The right end of a 0.18 kg camera ball runs on this arm. From the ball's centre (x forward, y left, z up), its right flat is at y = -28 and its radius is 39 mm. A hollow bearing stub has a flange 20 mm across and 3 thick, whose inner face belongs at y = -28.8 on the tilt axis; two M2 screws hold it at z = ±7.5. A 20 × 1.2 mm cap closes the outside. At the rear the arm meets a flat face at x = -47.7, from y = -17.5 to -23.5, with a 2 mm pin along y lying half in each part and 2.2 mm screws at y = -20.5, z = ±4.2. A lead bundle 3.8 × 1.8 mm with plugs fitted must be laid in from the side, up to the stub; a strip 8 mm wide and 1 thick, stuck over it on the arm's inner face, then keeps it off the turning ball. A groove in the flat, 10.9 to 14.7 mm in radius and 2.1 deep, awaits a 30 degree stop lug centred on +z. The bearing floats sideways; hard landings give 9 N vertically. 120 a year.

As the bearing floats, no side load reaches the arm, and it can be a thin strap: 3.5 mm thick and 13 mm high, widening to an eye round the stub. It is sintered in PA12 lying flat.

Printed faces stray too much for a bearing axis. The flange's seat, bored to 20.05 mm, the rear lap and the half-round bed of the pin are therefore cut in one set-up. The pin and the milled face then bring the arm into line each time it is refitted.

A load of 9 N acts 48 mm ahead of the lap. It bends the strap to about 4 MPa and twists the lap, 2.8 × 13 mm less the 1 mm deep bed of the pin, to about 17 MPa in shear, the highest stress in the part and about 60% of what the nylon bears.

The leads lie in an open groove 4 mm high along the inner face, which runs out through the boss, so finished plugs needn't be threaded through the arm. A lug on the boss reaches 1.7 mm into the ball's groove as tilt stop.

The model, in CadQuery:

```python
"""Fork arm. The thin right arm of the fork. The seat of the idler shaft, the lap and the bed of its pin are cut in one set-up."""

import math
import cadquery as cq

PRINTED_CLEAR = 2.4  # for M2 in sintered nylon
TAPPING_CLEAR = 2.5
LEAD_IN = 0.4
PRINT_PLAY = 0.4  # of a seat in sintered nylon, which strays by 0.25
BORED_PLAY = 0.05  # of a seat that is bored after printing
STOP_LUG = 30
BALL_FLAT = 28
GAP = 0.8
FORK_H = 13
FORK_AFT = -50.5
FORK_FORE = -44
FORK_OUT, FORK_T, FORK_KNEE, FORK_CORNER = 35, 3.5, -27, 26
FORK_LAP = (-17.5, -23.5)
LAP_T = 2.8
LAP_HOLES = [(-20.5, 4.2), (-20.5, -4.2)]
LAP_PIN_HOLE = 2
GROOVE = 2.2
HARNESS_W = 4
FORK_LEAD_X = FORK_FORE - 0.6
EYE_BOSS_D = 30
FORK_EYE_D = 23
EYE_CAP_D = 20
EYE_CAP_T = 1.2
IDLER_FLANGE_D = 20
IDLER_FLANGE_T = 3
IDLER_BORE = 7
IDLER_PITCH = 15
TILT_LUG_R, TILT_LUG_H = (11.3, 14.3), 1.7
SIDES = (1, -1)


def polar(r, angle):
    return r * math.cos(math.radians(angle)), r * math.sin(math.radians(angle))


def block(x, y, z):
    """A box between two values along each axis."""
    return cq.Workplane("XY", origin=(sum(x) / 2, sum(y) / 2, sum(z) / 2)).box(
        abs(x[1] - x[0]), abs(y[1] - y[0]), abs(z[1] - z[0])
    )


def sector(r0, r1, middle, span, plane):
    start, end = middle - span / 2, middle + span / 2
    return (
        plane.moveTo(*polar(r0, start))
        .lineTo(*polar(r1, start))
        .threePointArc(polar(r1, middle), polar(r1, end))
        .lineTo(*polar(r0, end))
        .threePointArc(polar(r0, middle), polar(r0, start))
        .close()
    )


RIGHT_RUN = [(0, -FORK_OUT + FORK_T - GROOVE / 2), (FORK_KNEE + 0.8, -FORK_OUT + FORK_T - GROOVE / 2), (FORK_LEAD_X, -FORK_CORNER + 1.8)]  # middle of the cable groove


def cable_groove(run, width):
    """An open groove along a run of a fork's inner face."""
    groove = cq.Workplane("XY")
    for (ax, ay), (bx, by) in zip(run, run[1:]):
        groove = groove.union(
            cq.Workplane("XY", origin=((ax + bx) / 2, (ay + by) / 2, 0))
            .slot2D(
                math.hypot(bx - ax, by - ay) + GROOVE + 0.2,
                GROOVE + 0.2,
                math.degrees(math.atan2(by - ay, bx - ax)),
            )
            .extrude(width / 2, both=True)
        )
    return groove


face, inner, lap_x = -BALL_FLAT - GAP, FORK_T - FORK_OUT, FORK_AFT + LAP_T
root, shoulder = FORK_LAP[0] - PRINT_PLAY, FORK_LAP[1]
screws = [(0, side * IDLER_PITCH / 2) for side in SIDES]

inner_plane = cq.Workplane("XZ", origin=(0, inner, 0))
face_plane = cq.Workplane("XZ", origin=(0, face, 0))
outer_plane = cq.Workplane("XZ", origin=(0, -FORK_OUT, 0))
cap_plane = cq.Workplane("XZ", origin=(0, EYE_CAP_T - FORK_OUT, 0))

arm = (
    cq.Workplane("XY")
    .polyline([(0, -FORK_OUT), (FORK_KNEE, -FORK_OUT), (FORK_AFT, -FORK_CORNER), (FORK_AFT, root), (lap_x, root), (lap_x, shoulder),
               (FORK_FORE, shoulder), (FORK_KNEE + 1, inner), (0, inner)])
    .close()
    .extrude(FORK_H / 2, both=True)
    .edges(cq.selectors.NearestToPointSelector((FORK_KNEE, -FORK_OUT, 0)))
    .fillet(12)
)

# the strap widens into its eye
arm = arm.union(inner_plane.circle(FORK_EYE_D / 2).extrude(FORK_T)).union(
    inner_plane.polyline([(-5, FORK_EYE_D / 2 - 1.2), (-14, FORK_H / 2), (-14, -FORK_H / 2), (-5, 1.2 - FORK_EYE_D / 2)])
    .close()
    .extrude(FORK_T)
)
arm = arm.union(
    cq.Workplane(obj=cq.Solid.makeCone(
        EYE_BOSS_D / 2, FORK_EYE_D / 2 + 1, face - inner, cq.Vector(0, face, 0), cq.Vector(0, -1, 0)
    ))
)
arm = arm.union(sector(*TILT_LUG_R, 90, STOP_LUG, face_plane).extrude(-(GAP + TILT_LUG_H)))  # tilt stop

# seat of the idler's flange, with its lead-in
arm = arm.cut(face_plane.circle((IDLER_FLANGE_D + BORED_PLAY) / 2).extrude(IDLER_FLANGE_T))
arm = arm.cut(
    cq.Workplane(obj=cq.Solid.makeCone(
        IDLER_FLANGE_D / 2 + LEAD_IN, IDLER_FLANGE_D / 2, LEAD_IN, cq.Vector(0, face, 0), cq.Vector(0, -1, 0)
    ))
)

# seat of the eye's cap, bore and screws
arm = (
    arm.cut(outer_plane.circle((EYE_CAP_D + PRINT_PLAY) / 2).extrude(-EYE_CAP_T))
    .cut(outer_plane.circle(IDLER_BORE / 2).extrude(-FORK_T))
    .copyWorkplane(cap_plane)
    .pushPoints(screws)
    .cskHole(PRINTED_CLEAR, 4.6, 90, depth=FORK_T)
)

# The ball's leads are laid in from the side: the groove is open all along, and runs out through the boss
arm = arm.cut(cable_groove(RIGHT_RUN, HARNESS_W))
arm = arm.cut(block((-EYE_BOSS_D / 2 - 1, 0), (inner - GROOVE / 2, face), (-HARNESS_W / 2, HARNESS_W / 2)))

# holes of the lap and the bed of its pin
arm = arm.cut(
    cq.Workplane("YZ", origin=(FORK_AFT, 0, 0)).pushPoints(LAP_HOLES).circle(TAPPING_CLEAR / 2).extrude(LAP_T)
)
arm = arm.cut(
    cq.Workplane("XZ", origin=(lap_x, shoulder, 0)).circle(LAP_PIN_HOLE / 2).extrude(-(root - shoulder))
)

result = arm
```
